Inside a flat box that carries vacuum cups, this part holds the root of a side arm; there is one on each side of the box's centre, 300 a year in all.

- Datum: box centre, measured outward along the arm.
- Arm: square tube, 50 mm, from 85 mm outward; it leaves the box at 220 mm. It is slid in from outside and can be taken out again.
- A back plate and a bridge plate lie 60 mm apart, one on either side of the arm.
- Two M8 screws come through the back plate at 120 and 180 mm and draw the arm toward it.
- A hub of 46 mm radius stands at the centre.
- Load: half of a 425 kg pane, up to 602 mm out, square to the plates or along them. The pane lies on the bridge plate's side, 231 mm from the arm's axis.
- The box is closed, but condensation gets in.

At the box's edge the arm's moment is 212.5 × 9.81 × (0.602 − 0.220) = 796 N m. Over the 135 mm of arm inside, that becomes about 5.9 kN at the root and 8 kN at the mouth, in either plane. Along the plates the pane also twists the arm, by 212.5 × 9.81 × 0.231 = 482 N m, which puts only about 19 MPa of shear in a 60 mm tube with a 4 mm wall. A closed tube takes all of this, so I saw the part from square S355 tube.

The two plates fix its outside at 60 mm. A 4 mm wall leaves 52 mm inside for the 50 mm arm; 5 mm would leave no room to slide it in. The tube's inner weld seam must be scarfed away for the same reason. Square to the plates the 2 mm of play don't matter, since the screws draw the arm flat against the back wall. Along the plates they do: the load's moment pulls sideways at each screw with 212.5 × 9.81 × (0.602 − 0.150) / 0.060 = 15.7 kN, and friction holds only some 3 kN. The arm then slips until it meets the side walls, and the cups drop by up to 7 mm. So before it carries a pane, the arm needs a stainless strip glued to each side over its inner 135 mm, 30 mm wide and about 0.9 mm thick, picked so that the arm just slides in.

It is 138 mm long, from 82 mm to the box's edge, so it holds the arm's full root and stays 36 mm off the hub. Two 9 mm holes in the back wall, 60 mm apart, pass the M8 screws.

The model, in CadQuery:

```python
"""Arm socket. z runs outward along the arm from the tube's inner end, 82 mm from the box centre; x points to the back plate."""

import cadquery as cq

CLEAR = {3: 3.4, 4: 4.5, 5: 5.5, 6: 6.6, 8: 9, 10: 11, 12: 13, 16: 17.5}  # ISO 273
HEAD_BOX = (440, 430, 136)
SOCKET = (60, 60, 4)
SOCKET_IN = 82
ARM_SCREW_X = (120, 180)


def rounded_bar(width, height, radius, length):
    return (
        cq.Workplane("XY")
        .rect(width, height)
        .extrude(length)
        .edges("|Z")
        .fillet(radius)
    )


def hollow_section(width, height, wall, length):
    """EN 10219 tube."""
    bore = rounded_bar(width - 2 * wall, height - 2 * wall, wall, length)
    return rounded_bar(width, height, 2 * wall, length).cut(bore)


socket = hollow_section(*SOCKET, HEAD_BOX[0] / 2 - SOCKET_IN)

screw_holes = (
    cq.Workplane("YZ", origin=(SOCKET[0] / 2, 0, 0))
    .pushPoints([(0, x - SOCKET_IN) for x in ARM_SCREW_X])
    .circle(CLEAR[8] / 2)
    .extrude(-SOCKET[2])
)

result = socket.cut(screw_holes)
```
